Each side of a bench-top instrument's cabinet is closed by one of these panels, 600 a year, and the same piece should fit left and right. Measured back from the cabinet's face and up from the bench, the chassis offers M4 nuts at 38 and 285.5 mm back, each at heights 38, 232 and 434 mm, and leaves room from 25 to 298 mm back and from 15 to 447 mm up. The panel must let in 100 m³/h of cooling air with less than 20 Pa of loss, mostly toward the rear, keep out a 12 mm finger, take an earth connection through its fixings and bear daily wiping in a laboratory.

A flat panel with no bends is its own mirror image once turned over, so one piece serves both sides. It measures 271.5 x 428 mm in 1.5 mm DC01 steel, powder coated, with bare lands under the screws for earth.

Air enters through 504 round holes in 16 staggered rows. They grow from 3.5 mm at the front to 6.5 mm at the rear, where more air is wanted, and all stay well under a finger's width. Their area is about 103 cm², so 100 m³/h passes at 2.7 m/s and loses roughly 12 Pa.

So many holes suit a turret punch. The sizes step by half a millimetre, which keeps them to seven punches, and the 4.5 mm screw holes use one of the seven. Between the largest holes 5.5 mm of metal remains, so the sheet stays stiff.

CAD program (CadQuery, mm):

```python
"""Side panel. Flat, so that it serves on either side; its x runs back from the cabinet's face and its y up from the bench. In the names below these two are y and z, as in the whole cabinet."""

import cadquery as cq

CLEAR = {3: 3.4, 4: 4.5, 5: 5.5, 6: 6.6}  # clearance holes
DEPTH = 300
HEIGHT = 465
FOOT_H = 15
FACE_D = 25  # depth of the front covers; the bulkhead stands behind them
SHEET = 2
SKIN = 1.5
FLOOR_Z = FOOT_H + SHEET
REAR_Y = DEPTH - SKIN
LID_SKIRT = 18
PANEL_TOP, PANEL_Y0, PANEL_Y1, PANEL_CORNER = HEIGHT - LID_SKIRT - 2, FACE_D + 1, REAR_Y - 1, 3
VENT_PITCH, VENT_ROW, VENT_SMALL, VENT_LARGE = 12, 11.7, 3.5, 6.5
SIDE_ROWS, SIDE_HOLES, SIDE_VENT_Y, SIDE_VENT_Z = 16, 32, 260, 41
SIDE_HOLES_AT = [(y, z) for y in (FACE_D + 13, REAR_Y - 13) for z in (38, 232, 434)]


def vent_size(row, rows):
    """Vent holes shrink from row to row, in steps of half a millimetre."""
    return round(2 * (VENT_LARGE - (VENT_LARGE - VENT_SMALL) * row / (rows - 1))) / 2


def side_vents():
    """Each hole of a side panel: y, z and size. The rows stand upright and grow toward the rear."""
    return [(SIDE_VENT_Y - row * VENT_ROW, SIDE_VENT_Z + (k + row % 2 / 2) * VENT_PITCH, vent_size(row, SIDE_ROWS)) for row in range(SIDE_ROWS) for k in range(SIDE_HOLES - row % 2)]


panel = (
    cq.Workplane("XY", origin=(PANEL_Y0, FLOOR_Z, 0))
    .box(PANEL_Y1 - PANEL_Y0, PANEL_TOP - FLOOR_Z, SKIN, centered=False)
    .edges("|Z")
    .fillet(PANEL_CORNER)
)
openings = side_vents() + [(y, z, CLEAR[4]) for y, z in SIDE_HOLES_AT]
for size in sorted({d for _, _, d in openings}):
    points = [(y, z) for y, z, d in openings if d == size]
    panel = panel.cut(cq.Workplane("XY").pushPoints(points).circle(size / 2).extrude(SKIN))

result = panel
```
